This shaft joins a washing brush to its worm gearmotor on a car wash gantry. From the brush hub's outer face as datum, the hub's 25 mm bore runs 42 mm one way, and the gearmotor's 25 mm hollow shaft begins 35 mm the other way and is 100 mm long; both bores have keyways 8 mm wide to DIN 6885 and 2 mm chamfers at the ends that face each other. It carries up to 126 N m of torque and 28 N m of bending, reverses often, stands in shampoo and spray, must let both neighbours be clamped endwise and taken off again, and 900 are needed a year.

Torque that reverses and constant wet decide this shaft. It is turned from 304 stainless bar, which needs no coating on its fits, and its keyways are milled.

- A 35 mm collar fills the 35 mm gap and gives both neighbours a shoulder. Radii of 2 mm run into it, matching their chamfers, to spare the corners where bending peaks.
- The journals are 24.98 mm, a sliding fit in 25 mm bores.
- Bending gives 28,000/1,534 = 18 N/mm².
- The hub's key is 32 mm long, with 24 mm of straight flank. The keyway is 4 mm deep from the shaft's crown, which leaves its flanks 3.3 mm high. At 126 N m the shaft's flank bears 10,080/(24 × 3.3) = 127 N/mm², below the 190 N/mm² at which 304 yields. The gearmotor's key is 63 mm long.
- Both ends are tapped M10 and stop 1 mm short of their neighbours' faces, so that a washer clamps hub and gearmotor against the collar.

The model, in build123d:

```python
"""Drive stub."""

import math
from build123d import *

TRAVEL_GEAR_U = 140
AXLE_ENDS = (-88, 170)
BEAM_T = 4
CROSS_Y = 1290
GEAR_W = 100
SHAFT_D = 25
SLIP = 24.98
SEAT = 25.01
COLLAR_D = 35
COLLAR_L = 35
KEY_W = 8
KEY_DEPTH = 4
END_THREAD = 26
SHOULDER_R = 2
UNIT_RING = (3, 31)
HUB_T = 12
HUB_BOSS = 30
IDLE_BOSS = 60
TOP_Y = 160
WINCH_T = 8
WINCH_CHEEKS = (112, 208)
HOUSING_L = 60
BELT_YS = {-1: 1211, 1: 1261}
PULLEY_W = 26
PAD_T = 15
X, Y, Z = Vector(1, 0, 0), Vector(0, 1, 0), Vector(0, 0, 1)


def outline(*corners):
    """A closed outline through corners (u, v) or (u, v, radius)."""
    points, spans = [Vector(*c[:2]) for c in corners], []
    for k, corner in enumerate(corners):
        here, radius = points[k], corner[2] if len(corner) > 2 else 0
        back, on = (points[k - 1] - here).normalized(), (points[(k + 1) % len(points)] - here).normalized()
        half = math.acos(max(-1, min(1, back.dot(on)))) / 2
        reach = radius / math.tan(half) if radius else 0
        crown = here + (back + on).normalized() * radius * (1 / math.sin(half) - 1) if radius else None
        spans.append((here + back * reach, crown, here + on * reach))
    edges = []
    for (start, crown, end), following in zip(spans, spans[1:] + spans[:1]):
        if crown is not None:
            edges.append(Edge.make_three_point_arc(start, crown, end))
        if (following[0] - end).length > 1e-6:
            edges.append(Edge.make_line(end, following[0]))
    face = Face(Wire(edges))
    return face if face.normal_at().Z > 0 else -face


def panel(u0, u1, v0, v1, radius=0):
    return outline((u0, v0, radius), (u1, v0, radius), (u1, v1, radius), (u0, v1, radius))


def prism(axis, sketch, start, end, mode=Mode.ADD):
    """Extrudes a sketch along an axis; its coordinates are (y, z) for "x", (x, z) for "y" and (x, y) for "z"."""
    plane, way = {"x": (Plane.YZ, X), "y": (Plane.XZ, Y), "z": (Plane.XY, Z)}[axis]
    extrude(Pos(way * start) * (plane * sketch), end - start, dir=way, mode=mode)


def cut(axis, sketch, start, end):
    prism(axis, sketch, start, end, Mode.SUBTRACT)


def turned(*corners, mode=Mode.ADD):
    """Revolves an outline of (radius, z) about z."""
    revolve(Plane.XZ * outline(*corners), Axis.Z, mode=mode)


HUB_SEAT, HUB_KEY, GEAR_KEY = (SLIP, 1 - HUB_T - HUB_BOSS, 0), (-21, 32), (COLLAR_L + GEAR_W / 2, 63)
GEAR_END = COLLAR_L + GEAR_W
WINCH_FRONT = WINCH_CHEEKS[0] - WINCH_T - UNIT_RING[1] - TOP_Y
WINCH_GEAR = WINCH_CHEEKS[1] + WINCH_T - TOP_Y
PULLEY_FRONT, PULLEY_GEAR = BELT_YS[-1] - PULLEY_W / 2 - CROSS_Y, BEAM_T + PAD_T
IDLE_BEARING, IDLE_COLLAR_D = IDLE_BOSS + 28, 32
SHAFTS = {
    "Drive stub": ([HUB_SEAT, (COLLAR_D, 0, COLLAR_L), (SLIP, COLLAR_L, GEAR_END - 1)], [HUB_KEY, GEAR_KEY]),
    "Hanging stub": ([HUB_SEAT, (COLLAR_D, 0, COLLAR_L), (SHAFT_D, COLLAR_L, GEAR_END + HOUSING_L - 1)], [HUB_KEY, GEAR_KEY]),
    "Idle stub": ([(*HUB_SEAT[:2], IDLE_BOSS), (IDLE_COLLAR_D, IDLE_BOSS, IDLE_BEARING), (SEAT, IDLE_BEARING, IDLE_BEARING + 14)], [(10, 63)]),
    "Wheel axle": ([(SLIP, *AXLE_ENDS)], [(0, 63), (TRAVEL_GEAR_U - 12, 63)]),
    "Winch shaft": ([(SLIP, WINCH_FRONT + 1, WINCH_GEAR + GEAR_W - 1)], [(0, 63), (WINCH_GEAR + GEAR_W / 2, 63)]),
    "Pulley shaft": ([(SLIP, PULLEY_FRONT + 1, BELT_YS[1] + PULLEY_W / 2 - CROSS_Y), (COLLAR_D, BELT_YS[1] + PULLEY_W / 2 - CROSS_Y, PULLEY_GEAR), (SLIP, PULLEY_GEAR, PULLEY_GEAR + GEAR_W - 1)],
                     [(BELT_YS[-1] - CROSS_Y + 1, 18), (BELT_YS[1] - CROSS_Y - 1, 18), (PULLEY_GEAR + GEAR_W / 2, 63)]),
}


def key_outline(middle, length):
    return panel(-KEY_W / 2, KEY_W / 2, middle - length / 2, middle + length / 2, KEY_W / 2)


name = "Drive stub"
first = SHOULDER_R
last = SHOULDER_R

steps, keys = SHAFTS[name]
(d0, start, _), (d1, _, end) = steps[0], steps[-1]
flanks = [(d / 2, z, r) for (d, a, b), r in zip(steps, (first, 0, last)) for z in (a, b)][1:-1]
with BuildPart() as piece:
    turned((0, start), (d0 / 2 - 1, start), (d0 / 2, start + 1), *flanks, (d1 / 2, end - 1), (d1 / 2 - 1, end), (0, end))
    for middle, length in keys:
        cut("x", key_outline(middle, length), SHAFT_D / 2 - KEY_DEPTH, SHAFT_D / 2)
    for face, way in ((start, 1), (end, -1)):
        turned((0, face), (5, face), (5, face + way * END_THREAD), (4.25, face + way * END_THREAD), (4.25, face + way * (END_THREAD + 4)),
               (0, face + way * (END_THREAD + 6.5)), mode=Mode.SUBTRACT)

result = piece.part
```
